Metal must not hit metal when the clamp's arms reach fully open. This part lies on the floor of the cylinder's 40 mm bore and catches the piston. The floor is the datum.

The arms are at their 120° when the piston first touches, 2 mm above the floor. The floor has a 20 mm hole in the middle through a lip 2 mm thick. Behind the lip the hole is 22 mm wide and free for 5.2 mm. A screw head, 10 mm in diameter, stands 6 mm out of the piston's rear face and needs a way through. Air enters through the floor from 15 mm off the axis outward, and that opening must stay clear.

The piston presses with up to 686 N and arrives at 64 mm/s, with about 0.07 J in the tools. There is grease and oily air. The part must stay put when the piston leaves. Yearly need: 1,500.

Oily air points to NBR, and I take it hard, 90 Shore A, because the pad's thickness also sets the opening angle. The pad is 2 mm thick and 29 mm across, so its edge stays 0.5 mm inside the air opening. Over the ring that the floor supports, from 20 to 29 mm, 686 N is about 2 MPa.

It holds itself without glue or screws. A 19.7 mm neck passes the lip, and a 21.2 mm bead behind it grips 0.6 mm all round. The bead tapers toward its end, so it can be pushed in from the bore. It is 2.5 mm long and leaves 2.7 mm free behind it.

A 12 mm hole right through clears the screw head and lets the bead fold inward while it is fitted. The mould parts at the pad's face, and the bead is soft enough to strip out, so two mould halves do.

CAD program (CadQuery, mm):

```python
"""Buffer. Its pad lies on the bore's floor, z = 0; its bead snaps behind the lip."""

import cadquery as cq

LEAD_IN = 0.3
BUFFER_LIP_D = 20
BUFFER_LIP_T = 2
BUFFER_D, BUFFER_T, BUFFER_BORE = 29, 2, 12  # 90 Shore A; a thicker one gives a smaller opening angle
BUFFER_BEAD_D, BUFFER_BEAD_T, BUFFER_PLAY = 21.2, 2.5, 0.3


def turned(*corners):
    """A body of revolution about Z through corners (radius, z)."""
    return cq.Workplane("XZ").polyline(corners).close().revolve(360, (0, 0, 0), (0, 1, 0))


neck, bead, end = (BUFFER_LIP_D - BUFFER_PLAY) / 2, BUFFER_BEAD_D / 2, -BUFFER_LIP_T - BUFFER_BEAD_T
buffer = turned(
    (BUFFER_BORE / 2, BUFFER_T),
    (BUFFER_D / 2, BUFFER_T),
    (BUFFER_D / 2, 0),
    (neck, 0),
    (neck, -BUFFER_LIP_T),
    (bead, -BUFFER_LIP_T),
    (neck - LEAD_IN, end),
    (BUFFER_BORE / 2, end),
)

result = buffer
```
